This is the top or bottom member of a fixed mesh guard that closes one end of a test rig. The guard fills the 920 mm between two posts and is 434 mm high. At each end the member meets an upright of 30 x 20 mm steel tube, its 30 mm side facing outward, and the corners should be closed and flush. A third upright of 30 x 20 mm tube, cut square, is welded to the middle of the member's inner narrow side. A steel mesh of 876 x 390 mm lies centred on the guard's inner face and must rest on the member along its whole length. Someone may lean on the middle with 100 N. The guard is painted and stands indoors; 20 members are needed a year.

I use the uprights' own section, 30 x 20 tube with a 1 mm wall in S235, so that faces line up and everything welds alike. Both ends are sawn at 45°: 920 mm on the outer edge, 860 mm on the inner. The mitres close the tube ends, so there are no plugs to fit. The mesh laps the member by 8 mm, enough to weld it on.

A 100 N push at mid-span gives at most 23 N m on 597 mm³ of section, rounded corners included, about 39 MPa, so 1 mm of wall is enough.

Welded all round, the frame would trap air that expands under the torch and in the paint oven. One 4 mm hole in the inner narrow side, 230 mm from the middle and so clear of the third upright, lets it out.

The part in OpenSCAD (millimetres):

```openscad
// End guard rail.

$fn = 96;
eps = 0.01;

DEPTH = 1000;
TUBE = 40;
TUBE_R = 3;
BED_WALL = 2;
VENT = 4;
POST_Y = (DEPTH - TUBE) / 2;
INSIDE_Y = POST_Y - TUBE / 2;
GUARD_TUBE = 30;
GUARD_DEEP = 20;
GUARD_WALL = 1;

module rounded_rectangle(w, h, r) {
    offset(r) square([w - 2 * r, h - 2 * r], center = true);
}

// Tube along x, centred on the origin.
module tube(length, w, h, wall) {
    rotate([90, 0, 90])
        linear_extrude(length, center = true)
            difference() {
                rounded_rectangle(w, h, TUBE_R);
                rounded_rectangle(w - 2 * wall, h - 2 * wall, TUBE_R - wall);
            }
}

// Hole up through the lower wall of a tube; the point lies on its centre line.
module wall_hole(d, point, size = TUBE) {
    translate(point - [0, 0, size / 2 + eps])
        cylinder(d = d, h = BED_WALL + 1 + eps);
}

// Guard tube along x, mitred at both ends; its long side is +z.
module mitred(length, wall = GUARD_WALL) {
    half = GUARD_TUBE / 2;
    difference() {
        tube(length + 2 * eps, GUARD_DEEP, GUARD_TUBE, wall);
        for (s = [-1, 1]) {
            end = s * length / 2;
            rotate([90, 0, 0])
                linear_extrude(2 * GUARD_DEEP, center = true)
                    polygon([
                        [end + s, half + 1],
                        [end + s, -half - 1],
                        [end - s * (GUARD_TUBE + 1), -half - 1]
                    ]);
        }
    }
}

difference() {
    mitred(2 * INSIDE_Y);
    wall_hole(VENT, [INSIDE_Y / 2, 0, 0], GUARD_TUBE);
}
```
